The pedestal of a floor-standing robot ends in this part, which carries everything that turns. Datum: waist axis, x to the rear, y to the right, in mm.

- Pedestal below: eight-sided steel tube, 550 across, corners cut by 65, wall 5.
- Reducer above: pilot 216, flange 250, twelve M10 on radius 116.5 from 15°.
- Gear case below: radius 136, with a nose to x 200, y ±92. M8 on radius 123 at 60, 120, 180, 240 and 300°, and at (150, ±79); 8 mm dowels at (0, ±123). Its seat lies exactly 18 under the reducer's.
- Neck casting above: four M8 from below, radius 214, at 45°.
- Stop pin: spigot 25 × 16 at (−160, 0), collar 62 × 10 on top of the plate, M12 screw of class 12.9 from below. An overrun brings 55 kN sideways and 1.9 kN m at the collar's top.
- 8 mm locking pin at (106, −106); M6 clamp screw at (−140, 85); M5 earth screw underneath at (−60, 150).
- 120 a year.

The plate has to join a steel pedestal and hold machined gearing, so it is S235, laser-cut from 20 mm plate and welded on. Its outline stands 11 mm outside the tube all round, which leaves a ledge for the weld.

The 18 mm between the two seats must not depend on rolled thickness or on welding. The gear case's seat is milled 1 mm deep underneath, 2 mm larger all round than the case. After welding, the reducer's seat is milled 1 mm deep on top, measured from the lower one. That leaves 18 mm of thread for the M10 screws, 1.8 times their diameter.

The reducer's bore is 216.14 mm, so the reducer can settle before it is tightened. The stop pin's hole is reamed. An overrun presses on it with 55,000 / (25 × 16) = 138 MPa on average, below the 225 MPa at which S235 yields in this thickness. That is the push alone. It also tilts the pin, at the plate's face with 1.9 + 55 × 0.010 = 2.45 kN m, which the collar and the M12 screw must hold. If the collar could bear on its bare edge, their lever would be 31 mm and the screw would bear 2,450 / 31 = 79 kN. But the plate dents there until a strip of it carries the collar. That leaves a lever of about 26 mm and puts 2,450 / 26 = 94 kN on the screw, whose proof load is 82 kN and which breaks at 103 kN. As drawn, the stop misses its need: an overrun stretches the screw and may break it.

The pin must change, not the plate's hole: its spigot runs on through the plate as an M24 thread, with a nut and a washer 40 across underneath, clear of the gear case. In S355 that thread yields only at 353 × 325 = 115 kN. The plate can still dent under the collar. The nut is therefore renewed with the pin, and a new pin goes in only if the hole is still round and the plate flat around it.

CAD program (build123d, mm):

```python
"""Top plate."""

from math import acos, atan2, cos, degrees, dist, radians, sin, tan
from typing import NamedTuple
from build123d import *

def polar(r, angle, about=(0, 0)):
    return (about[0] + r * cos(radians(angle)), about[1] + r * sin(radians(angle)))


def ring(r, count, start=0, about=(0, 0)):
    return [polar(r, start + k * 360 / count, about) for k in range(count)]


MASTER_PIN = 8
PEDESTAL, PEDESTAL_CORNER, PEDESTAL_HEIGHT = 550, 65, 380
PEDESTAL_BEND = 20
TOP_PLATE, TOP_LIP = 20, 11
TOP = PEDESTAL_HEIGHT + TOP_PLATE
BASE_CLAMP, BASE_EARTH, WAIST_MASTER = (-140, 85), (-60, 150), (106, -106)  # in the top plate
WAIST_SEAT = TOP - 1
WAIST_PILOT_R = 108
WAIST_FLANGE_R = 125
WAIST_CASE_BOLTS = ring(116.5, 12, 15)
CASE_R = 136
CASE_NOSE = (200, 92)
CASE_RECESS, RECESS_MARGIN = 1, 2  # the gear case bears on a milled seat under the top plate, from which the reducer's seat is measured
CASE_BOLTS = [polar(123, a) for a in (60, 120, 180, 240, 300)] + [(150, 79), (150, -79)]
CASE_DOWELS = ring(123, 2, 90)
STOP_AT = (-160, 0)
STOP_SPIGOT = (25, 16)
PILOT_PLAY = 0.14
PITCH = {3: 0.5, 4: 0.7, 5: 0.8, 6: 1, 8: 1.25, 10: 1.5, 12: 1.75, 16: 2}
CLEAR = {3: 3.4, 4: 4.5, 5: 5.5, 6: 6.6, 8: 9, 10: 11, 12: 13.5, 16: 17.5}
SINK = {4: 8, 5: 10, 6: 11, 8: 14.5, 10: 17.5, 12: 20}
UP = (0, 0, 1)
DOWN = (0, 0, -1)


class Holes(NamedTuple):
    """Like holes: their mouths, the way that these face, diameter and depth."""

    at: list
    out: tuple
    d: float
    depth: float
    kind: str = "drill"  # drill, tap, ream, spot (a spot face), or seat: flat-bottomed, with a lead-in
    blind: bool = False
    sink: float = 0  # depth of a counterbore
    head: float = 0  # its diameter
    fine: float = 0  # a thread's pitch, if it is not coarse
    jig: bool = False  # a jig's drill has a point of 118 degrees, not 140, and its reamer goes right down

    @property
    def pitch(self):
        return self.fine or PITCH[self.d]

    def places(self, lift=0):
        return [Plane(Vector(p) + Vector(self.out) * (lift - self.sink), z_dir=self.out).location for p in self.at]


def on(points, z):
    return [(x, y, z) for x, y in points]


def clearance(at, out, m, depth, sink=0):
    return Holes(at, out, CLEAR[m], depth, sink=sink, head=SINK[m] if sink else 0)


def tapped(at, out, m, depth, blind=True):
    return Holes(at, out, m, depth, "tap", blind)


def reamed(at, out, d, depth, blind=False, jig=False):
    return Holes(at, out, d, depth, "ream", blind, jig=jig)


def seat(at, out, d, depth):
    return Holes(at, out, d, depth, "seat")


def tap_drill(m, pitch=0):
    return round(m - (pitch or PITCH[m]) + 0.01, 1)


def rounded(points, closed=True):
    """A wire through (x, y), or (x, y, radius) where the corner is rounded."""
    spots, ends, edges = [Vector(p[0], p[1]) for p in points], [], []
    for k, p in enumerate(points):
        if len(p) < 3:
            ends.append((spots[k], None, spots[k]))
            continue
        a, b = (spots[k - 1] - spots[k]).normalized(), (spots[(k + 1) % len(spots)] - spots[k]).normalized()
        half = radians(a.get_angle(b)) / 2
        ends.append((spots[k] + a * (p[2] / tan(half)), spots[k] + (a + b).normalized() * (p[2] / sin(half) - p[2]), spots[k] + b * (p[2] / tan(half))))
    for k, (a, middle, b) in enumerate(ends):
        if middle is not None:
            edges.append(Edge.make_three_point_arc(a, middle, b))
        if (closed or k < len(ends) - 1) and (ends[(k + 1) % len(ends)][0] - b).length > 1e-6:
            edges.append(Edge.make_line(b, ends[(k + 1) % len(ends)][0]))
    return Wire(edges)


def shape(points):
    face = Face(rounded(points))
    return face if face.normal_at().Z > 0 else -face


def wrapped(*circles):
    """The face inside a band drawn anticlockwise round circles (x, y, radius)."""
    ways = [degrees(atan2(b[1] - a[1], b[0] - a[0]) - acos((a[2] - b[2]) / dist(a[:2], b[:2]))) for a, b in zip(circles, circles[1:] + circles[:1])]
    edges = []
    for k, (c, after) in enumerate(zip(circles, circles[1:] + circles[:1])):
        turn = (ways[k] - ways[k - 1]) % 360
        if c[2]:
            edges.append(Edge.make_three_point_arc(*(polar(c[2], ways[k - 1] + f * turn, c) for f in (0, 0.5, 1))))
        edges.append(Edge.make_line(polar(c[2], ways[k], c), polar(after[2], ways[k], after)))
    return Face(Wire(edges))


def prism(face, z0, z1, plane=Plane.XY, mode=Mode.ADD, taper=0):
    """Extrudes a face from z0 to z1 along the plane's normal."""
    return extrude(face.moved(plane.offset(z0).location), abs(z1 - z0), plane.z_dir * (1 if z1 > z0 else -1), taper=taper, mode=mode)


def chamfered(profile):
    """The corners of a turned profile (radius, z), where a third number breaks the corner by so much."""
    points = []
    for k, p in enumerate(profile):
        ends = (profile[k - 1], profile[(k + 1) % len(profile)]) if len(p) > 2 else ()
        points += [tuple(u + (v - u) * p[2] / dist(p[:2], q[:2]) for u, v in zip(p[:2], q)) for q in ends] or [p]
    return points


def spun(profile):
    return Solid.revolve(Face(Wire.make_polygon([(r, 0, z) for r, z in chamfered(profile)])), 360, Axis.Z)


def drill(*sets):
    """Cuts sets of holes; a blind one runs on past its thread or reamed length, and ends in the drill's point."""
    for h in sets:
        r, mouth = h.d / 2, [(h.head / 2, 0), (h.head / 2, -h.sink), (h.d / 2, -h.sink)] if h.sink else [(h.d / 2, 0)]
        if h.kind == "seat":
            mouth = [(r + 0.8, 0), (r, -0.8)]
        floor = [(0, -h.depth)]
        if h.blind:
            core, end = (tap_drill(h.d, h.pitch) / 2, h.depth + 3 * h.pitch) if h.kind == "tap" else (r - 0.1 * (not h.jig), h.depth + 1.5)
            floor = [(core, -h.depth), (core, -end), (0, -end - core * tan(radians(31 if h.jig else 20)))]
        cutter = spun([(0, 1), (mouth[0][0], 1), *mouth, (r, -h.depth), *floor])
        add([cutter.moved(place) for place in h.places(h.sink)], mode=Mode.SUBTRACT)


def octagon(width, radius):
    """The pedestal's plan at another width, its corner faces kept parallel."""
    a, b = width / 2, PEDESTAL / 2 - PEDESTAL_CORNER + (width - PEDESTAL) / 2 * tan(radians(22.5))
    return [(x, y, radius) for x, y in ((a, -b), (a, b), (b, a), (-b, a), (-a, b), (-a, -b), (-b, -a), (b, -a))]


NECK_BOLTS = ring(214, 4, 45)
TOP_PLATE_HOLES = {
    "reducer seat": Holes([(0, 0, TOP_PLATE)], UP, 2 * WAIST_FLANGE_R + 4, TOP - WAIST_SEAT),
    "reducer pilot": seat([(0, 0, WAIST_SEAT - PEDESTAL_HEIGHT)], UP, 2 * WAIST_PILOT_R + PILOT_PLAY, WAIST_SEAT - PEDESTAL_HEIGHT),
    "reducer screws": tapped(on(WAIST_CASE_BOLTS, TOP_PLATE), UP, 10, TOP_PLATE, False),
    "gear case screws": tapped(on(CASE_BOLTS, TOP_PLATE), UP, 8, TOP_PLATE, False),
    "gear case dowels": reamed(on(CASE_DOWELS, TOP_PLATE), UP, 8, TOP_PLATE),
    "mastering pin": reamed([(*WAIST_MASTER, TOP_PLATE)], UP, MASTER_PIN, TOP_PLATE),
    "stop pin": reamed([(*STOP_AT, TOP_PLATE)], UP, STOP_SPIGOT[0], TOP_PLATE),
    "neck screws": clearance(on(NECK_BOLTS, TOP_PLATE), UP, 8, TOP_PLATE),
    "cable clamp": clearance([(*BASE_CLAMP, TOP_PLATE)], UP, 6, TOP_PLATE),
    "earth": tapped([(*BASE_EARTH, 0)], DOWN, 5, 11),
}


def top_plate_outline():
    return shape(octagon(PEDESTAL + 2 * TOP_LIP, PEDESTAL_BEND + TOP_LIP))


def gear_case_outline(margin=0):
    x, y = CASE_NOSE
    return wrapped((0, 0, CASE_R + margin), (x - 25, 25 - y, 25 + margin), (x - 25, y - 25, 25 + margin))


def lift(z):
    return Pos(0, 0, z)


with BuildPart() as plate:
    prism(top_plate_outline(), 0, TOP_PLATE)
    prism(gear_case_outline(RECESS_MARGIN), 0, CASE_RECESS, mode=Mode.SUBTRACT)
    drill(*TOP_PLATE_HOLES.values())

result = plate.part
```
